This axial fan wheel moves 100,000 m³/h for a firefighting robot, at 2,600 rpm and 62 kW. It runs in a duct of 1,020 mm bore that may be 3 mm out of round. It bolts to a steel hub with an 80 mm spigot, a 136 mm flange and six M10 threads on a 110 mm circle. From the flange's face, a fixed drum of 380 mm diameter begins 52 mm downstream, and a spun cap of 386 mm inside diameter ends 59 mm upstream and must slip over the wheel's hub. The robot can turn on the spot at 2.4 rad/s with the fan running, in spray and soot. Twelve a year.

Twisted blades and hub in one piece avoid eight highly stressed joints. At 12 a year a sand casting pays, since it needs only a pattern and cores. A356 casts well and is heat-treated to T6.

The hub is 380 mm across, like the drum, and 110 mm long, with a 12 mm rim and web. The rim's inside has draft. Eight blades taper from about 17 mm thick at the root to 7 mm at the tip, and their pitch falls from about 41° to 20° as the speed rises outward. A blade of about 1.0 kg at 0.33 m radius pulls 24 kN, or 16 MPa over its 1,540 mm² root. R8 fillets ease that joint. The air bends the root by about 9 MPa more. A turn on the spot at full speed bends it to and fro once a revolution: 2 × 2.4 rad/s × 272 rad/s × 0.055 kg m² (the blade's mass by its radius and its distance from the root) is 71 N m. Of this, 54 N m act across the blade's thin way, and add up to 18 MPa. The sum, at most 43 MPa, stays well under the 165 MPa at which A356-T6 yields, and the swing of 18 MPa under the 60 MPa or so that it bears in fatigue.

The tips are machined to 503 mm radius together with the bore, so they run true with a 7 mm gap. Eight 6.6 mm holes in the web take balancing weights.

The part in CadQuery (millimetres):

```python
"""Rotor."""

import math
import cadquery as cq

CLEAR = {3: 3.2, 6: 6.6, 8: 9, 10: 11, 12: 13.5, 16: 17.5, 20: 22}  # ISO 273
DUCT_R = 510
HUB_R, HUB_L, HUB_WALL, HUB_WEB, HUB_DRAFT, BOSS_RAMP = 190, 110, 12, 12, 1.5, 10
BLADES = 8
TIP_GAP = 7
ROOT_FILLET = 8
TIP_R = DUCT_R - TIP_GAP
BALANCE_R, BALANCE_HOLE = 150, 6.6  # a hole between each two blades takes balancing weights
BLADE_ROWS = [(HUB_R - 20, 120, 43, 18), (290, 132, 32, 13), (400, 138, 25, 10), (DUCT_R, 140, 20, 7)]  # radius, chord, pitch angle, thickness
ROTOR_BOSS_D, ROTOR_BOSS_L, ROTOR_BORE, ROTOR_PCD, ROTOR_BOLTS = 150, 20, 80, 110, 6


def blade_section(radius, chord, angle, thickness):
    """A cambered aerofoil across the blade at this radius; it throws the air toward +z."""
    cos, sin = math.cos(math.radians(angle)), math.sin(math.radians(angle))

    def point(along, side):
        bulge = 1 - (2 * along - 1) ** 2
        u, v = (along - 0.5) * chord, -0.035 * chord * bulge + side * (1.75 + (thickness / 2 - 1.75) * bulge * (1.25 - 0.5 * along))
        return u * cos - v * sin, u * sin + v * cos

    return (
        cq.Workplane("YZ", origin=(radius, 0, 0))
        .spline([point(k / 4, 1) for k in range(5)])
        .lineTo(*point(1, -1))
        .spline([point(k / 4, -1) for k in reversed(range(5))])
        .close()
        .val()
    )


def hub_section(*boss):
    """The rotor's hub: one side runs from the boss over the web to the rim, and the other is its mirror image."""
    side = [*boss, (ROTOR_BOSS_D / 2 + BOSS_RAMP, HUB_WEB / 2), (HUB_R - HUB_WALL - HUB_DRAFT, HUB_WEB / 2), (HUB_R - HUB_WALL, HUB_L / 2), (HUB_R, HUB_L / 2)]
    corners = [*side, *((u, -v) for u, v in side[::-1])]
    web_corners = cq.selectors.BoxSelector((0, -HUB_WEB / 2 - 1, -1), (HUB_R, HUB_WEB / 2 + 1, 1))
    return cq.Sketch().polygon([*corners, corners[0]]).vertices(web_corners).fillet(8).reset()


def bladed_hub(tip_r, *boss):
    """The blades start inside the rim, blend into it, and end on a cylinder."""
    blade = (
        cq.Workplane(obj=cq.Solid.makeLoft([blade_section(*row) for row in BLADE_ROWS]))
        .intersect(cq.Workplane("XY").cylinder(HUB_L, tip_r))
        .cut(cq.Workplane("XY").cylinder(HUB_L, HUB_R - HUB_WALL / 2))
    )
    wheel = cq.Workplane("XZ").placeSketch(hub_section(*boss)).revolve(360, (0, 0, 0), (0, 1, 0))
    for k in range(BLADES):
        wheel = wheel.union(blade.rotate((0, 0, 0), (0, 0, 1), (k + 0.5) * 360 / BLADES))
    rim = max(wheel.faces("%CYLINDER").vals(), key=lambda f: f.Area())
    return wheel.newObject([edge for root in rim.innerWires() for edge in root.Edges()]).fillet(ROOT_FILLET)


def make_rotor():
    """100,000 m3/h at 2600 rpm, for 62 kW. It is heat-treated to T6, dye-tested for cracks, balanced with its steel hub to ISO 21940 G6.3, and spun at 3000 rpm before it goes in. z = 0 is in the middle of the web; the steel hub's flange bears on the boss at z = 10"""
    face = ROTOR_BOSS_L / 2
    return (
        bladed_hub(TIP_R, (ROTOR_BORE / 2, face), (ROTOR_BOSS_D / 2, face))
        .copyWorkplane(cq.Workplane("XY", origin=(0, 0, face)))
        .polarArray(ROTOR_PCD / 2, 30, 360, ROTOR_BOLTS)
        .hole(CLEAR[10], ROTOR_BOSS_L)
        .polarArray(BALANCE_R, 0, 360, BLADES)
        .hole(BALANCE_HOLE, ROTOR_BOSS_L)
    )


result = make_rotor()
```
